Liquid leaves a drone's polyethylene spray tank at its lowest point. A threaded connection is needed there, leakproof for the tank's life.

- Tank floor: 2.2 mm thick, with an 18 mm hole. The underside is practically flat out to 15 mm from the hole's axis.
- Below, an elbow with a G1/4 male thread, 9 mm long, and a sealing ring screws in.
- A strainer 11 mm across stands on the elbow and must pass up into the tank, and come out again with the elbow.
- For ground clearance, the elbow's seat may lie no more than 16 mm below the tank's underside.
- Liquid: pesticides and liquid fertiliser. The last of it should drain.
- Load: elbow, flow meter and hose, plus an occasional knock.
- 600 a year.

A joint for life in polyethylene is a weld, so the outlet is HDPE too. It is round, which suits spin welding, and at 600 a year it is turned from bar without a mould.

A 17.8 mm spigot centres it in the hole. It is 1.2 mm long, 1 mm less than the floor is thick: spin welding melts away some 0.5 mm between flange and floor, so a spigot of the full 2.2 mm would stand up inside as a rim of 0.5 mm and hold liquid back. At 1.2 mm it still centres the outlet, and ends no higher than the floor's inner face even if 1 mm melts. The 30 mm flange gives the weld a ring of about 450 mm2, just within the flat area. A cone leads from the flange to a 22 mm boss and spreads a knock on the elbow over the weld.

The boss ends 14 mm below the tank. Its G1/4 thread is 12 mm deep, more than the elbow's 9 mm, with 4.4 mm of plastic round it. Above the thread the bore is 11.8 mm, which lets the 11 mm strainer through.

CAD program (CadQuery, mm):

```python
"""Outlet."""

import cadquery as cq

TANK_WALL = 2.2
OUTLET_SPIGOT = TANK_WALL - 1  # spin welding lifts it by 0.5, or 1 at most
OUTLET_HOLE = 18
OUTLET_L = 14
OUTLET_BORE = 11.8
OUTLET_TAP = 12
G_QUARTER = 13.16


def outlet_profile():
    """The spigot from inside the tank, and the boss from its lower end."""
    r = OUTLET_HOLE / 2 - 0.1
    return [(r - 0.5, OUTLET_SPIGOT), (r, OUTLET_SPIGOT - 0.5), (r, 0), (15, 0)], [(11, -OUTLET_L), (11, -7), (15, -3)]


spigot, boss = outlet_profile()
outlet = (  # G1/4 inside
    cq.Workplane("XZ")
    .polyline([
        (OUTLET_BORE / 2, OUTLET_SPIGOT),
        *spigot,
        *boss[::-1],
        (G_QUARTER / 2, -OUTLET_L),
        (G_QUARTER / 2, OUTLET_TAP - OUTLET_L),
        (OUTLET_BORE / 2, OUTLET_TAP - OUTLET_L),
    ])
    .close()
    .revolve(360, (0, 0, 0), (0, 1, 0))
)

result = outlet
```
